Drones in a shared pool swap wings, so each wing's root needs a hard face that fixes where its two carbon rods and its connector stand, to match the pod's face; it covers the end of a hollow foam wing and is backed by a 2 mm plywood web. The datum is the leading edge of the root section, which is 361 mm long, about 35 mm thick, and 3.2 mm thick at a trailing edge that stands 2 mm up. The 6 mm rods are 42 and 248 mm aft, both 2.5 mm up; the D-sub socket is centred 177 mm aft and 3.5 mm up, its 17.4 x 8.2 mm nose projects 6 mm from its flange through this part, and drawing the wing off pulls that flange against it with about 30 N. We need 400 a year.

Moulded foam can't hold the pitch of two rods 206 mm apart closely enough for wings to interchange. A routed sheet can, so this rib sets the centres and the foam only follows.

I use phenolic laminate 0.5 mm thick. The connector's nose is only 6 mm long, and every bit of rib is lost from its engagement. The plywood web behind gives the thin sheet its stiffness.

The rod holes are 6.06 mm, just enough to slide the rods in for gluing. The connector's opening is 0.1 mm larger than its nose. The flange is wider than the opening, so the 30 N pull bears on the sheet round it. The outline is the root section itself, flush with the wing's skin.

The model, in FreeCAD:

```python
"""Root rib."""

import math

import FreeCAD as App
import Part
from FreeCAD import Vector

RIB_T = 0.5
EDGE = 1.6  # half the trailing edge, the least that foam fills
ROOT_REFLEX = 2  # how far the trailing edge is swept up over the leading edge
ROD_D = 6
ROD_Z = 2.5
FRONT_ROD_Y, REAR_ROD_Y = -42, -248
DSUB_Y, DSUB_Z = -177, 3.5
DSUB_NOSE = (17.4, 8.2)
ROOT_CHORD = 361
FOIL_STATIONS, STRAIGHT_RUN = (0, 0.14, 0.38, 0.6, 0.8), 52  # the stations divide the curved part
FOIL = {1: ((0.034, 0.059, 0.086, 0.045), 0.04), -1: ((0.031, 0.038, 0.062, 0.03), 0.085)}  # a reflexed section: heights in chords, and the slope of the straight run


def dsub_prism(size, height):
    long, high = size
    inset = high / math.tan(math.radians(80))
    top, bottom = long / 2, long / 2 - inset
    points = [
        Vector(-top, high / 2, 0),
        Vector(-bottom, -high / 2, 0),
        Vector(bottom, -high / 2, 0),
        Vector(top, high / 2, 0),
    ]
    outline = Part.makePolygon(points + points[:1])
    prism = Part.Face(outline).extrude(Vector(0, 0, height))
    corners = [e for e in prism.Edges if e.BoundBox.ZLength > height / 2]
    return prism.makeFillet(high / 4, corners)


def straight_run(y, way=1):
    """The point on the flat rear part of the upper (way 1) or lower surface."""
    return Vector(y, ROOT_REFLEX + way * (EDGE + FOIL[way][1] * (y + ROOT_CHORD)), 0)


def nose_poles(way):
    """The poles of one surface, from behind the leading edge to the straight run."""
    back = lambda f: -(ROOT_CHORD - STRAIGHT_RUN) * f
    curved = [Vector(back(f), ROOT_REFLEX * f + way * ROOT_CHORD * h, 0) for f, h in zip(FOIL_STATIONS, FOIL[way][0])]
    return curved + [straight_run(back(f), way) for f in (FOIL_STATIONS[-1], 1)]


def foil_face():
    upper, lower = nose_poles(1), nose_poles(-1)
    # The knot at the leading edge divides the curve as the first heights do, so it runs smoothly round the nose
    above, below = FOIL[1][0][0], FOIL[-1][0][0]
    nose = Part.BSplineCurve()
    nose.buildFromPolesMultsKnots(upper[::-1] + lower, [7, 5, 7], [0.0, above / (above + below), 1.0], False, 6)
    rear = Part.makePolygon([lower[-1], straight_run(-ROOT_CHORD, -1), straight_run(-ROOT_CHORD, 1), upper[-1]])
    return Part.Face(Part.Wire([nose.toShape(), *rear.Edges]))


def rib(hole, connector):
    """Drawn flat from the leading edge, with X forward and Y up. It sets the pitch of the rods and the connector's place between them; the pod's face is routed to the same centres."""
    part = foil_face().extrude(Vector(0, 0, RIB_T))
    for y in (FRONT_ROD_Y, REAR_ROD_Y):
        part = part.cut(Part.makeCylinder(hole / 2 + 0.03, RIB_T + 2, Vector(y, ROD_Z, -1)))
    dsub = dsub_prism([size + 0.1 for size in connector], RIB_T + 2)
    return part.cut(dsub.translated(Vector(DSUB_Y, DSUB_Z, -1)))


def make_root_rib():
    return rib(ROD_D, DSUB_NOSE)


result = make_root_rib()
Part.show(result)
```
